The controls of a transfer cart sit in a drawer that pulls out 600 mm to the right. All its leads plug into its rear wall, and behind it each forms a loop that rolls along as the drawer moves. Something must carry these loops and keep them off the floor.

Positions are from the cart's centre line and the floor:
- Drawer: 740 mm wide; its closed rear wall is 350 mm to the right. The leads leave it 279 mm up, and their loops rise 136 mm above that.
- The loops reach back to 150 mm left of the centre line.
- Fixed ends: the right face of a frame rib 192 mm to the left, whose lower edge is 492 mm up; and the undersides of the drawer's two rails, 237 mm up, which start 343 mm to the right and lie from 334 to 394 mm on each side of the drawer's middle.
- Nothing may hang below 195 mm.
- Load: the leads, and eight upright steel dividers between them, 460 x 150 x 2 mm and 8.7 kg in all, which are welded onto the floor and end 112 mm short of its drawer end. Dust falls in; it must be easy to sweep out.
- One per cart, 60 a year.

The loops need a smooth floor to roll on and a wall behind them, but no sides, since separate dividers keep the leads in their lanes. So one sheet with a single fold does the job. It is 2 mm S235, laser-cut and bent to an L, 760 mm wide, which leaves 10 mm beyond the drawer on each side.

The floor is 582 mm long. It starts at the rib's face and ends 47 mm under the drawer's rails. The rib holds it across its whole width, the rails only by 46 mm at each corner, with 668 mm free between them. Floor, dividers and leads weigh some 20 kg. If the 112 mm strip beyond the dividers bore half of that alone, it would see 110 MPa, under half the yield of S235, and sag 24 mm, still 16 mm above the limit. Unloaded, the floor's top lies 237 mm up, level with the rails' undersides, and its underside at 235 mm is 40 mm above the limit.

The wall is 282 mm high and laps the rib by 25 mm, enough for a row of welds. It also stands higher than the loops, so none can slip out behind. The floor has no lip at the drawer's end, so dust can be swept out there. But the leads slide over that end: with the drawer out, its rear wall stands 560 mm beyond it, and they sag in between. An edge left raw from the laser could chafe them through, so its upper corner is rounded to a radius of 1 mm between the rails. Under the rails it stays square for the welds.

CAD program (build123d, mm):

```python
"""Cable trough. Its wall, on x = 0, hangs from a rib; its floor ends under the drawer's rails.

x = 0 is the rib's face, y = 0 the drawer's middle, and z = 0 the underside of the trough's floor, 235 mm above the ground.
"""

from build123d import *

DECK_W = 2000
DECK_H = 600
DECK_T = 8
UNDER_DECK = DECK_H - DECK_T
SKIRT_INSET = 50
RIB_T = 8
RIB_H = 100
RIB_X = 196
SHEET_T, SHEET_R = 2, 2
DRAWER_W = 740
DRAWER_DEPTH = 600
DRAWER_Z = 245
DRAWER_X = DECK_W / 2 - SKIRT_INSET - DRAWER_DEPTH  # its rear wall
SLIDE_W = 19
RAIL, RAIL_T, RAIL_DROP = 60, 5, 8
TROUGH_LAP = 25
TROUGH_EDGE_R = 1  # the leads slide over the floor's end


def folded(plane, points, thickness, radius):
    """The section of a folded sheet, from the corners of its middle line."""
    with BuildSketch(plane) as section:
        with BuildLine():
            FilletPolyline(*points, radius=radius + thickness / 2)
        trace(line_width=thickness)
    return section.sketch


TROUGH_X, TROUGH_Z = RIB_T / 2 - RIB_X, DRAWER_Z - RAIL_DROP - SHEET_T
TROUGH_L, TROUGH_W, TROUGH_H = DRAWER_X + 40 - TROUGH_X, DRAWER_W + 20, UNDER_DECK - RIB_H + TROUGH_LAP - TROUGH_Z
RAILS_APART = DRAWER_W + 2 * (SLIDE_W + RAIL_T - RAIL)

half = SHEET_T / 2
with BuildPart() as trough:
    extrude(folded(Plane.XZ, [(half, TROUGH_H), (half, half), (TROUGH_L, half)], SHEET_T, SHEET_R), TROUGH_W / 2, both=True)
    with BuildSketch(Plane.XZ):  # rounds the upper corner of the floor's end, between the rails
        with Locations((TROUGH_L - TROUGH_EDGE_R, SHEET_T - TROUGH_EDGE_R)):
            Rectangle(2 * TROUGH_EDGE_R, 2 * TROUGH_EDGE_R, align=(Align.MIN, Align.MIN))
            Circle(TROUGH_EDGE_R, mode=Mode.SUBTRACT)
    extrude(amount=RAILS_APART / 2, both=True, mode=Mode.SUBTRACT)

result = trough.part
```
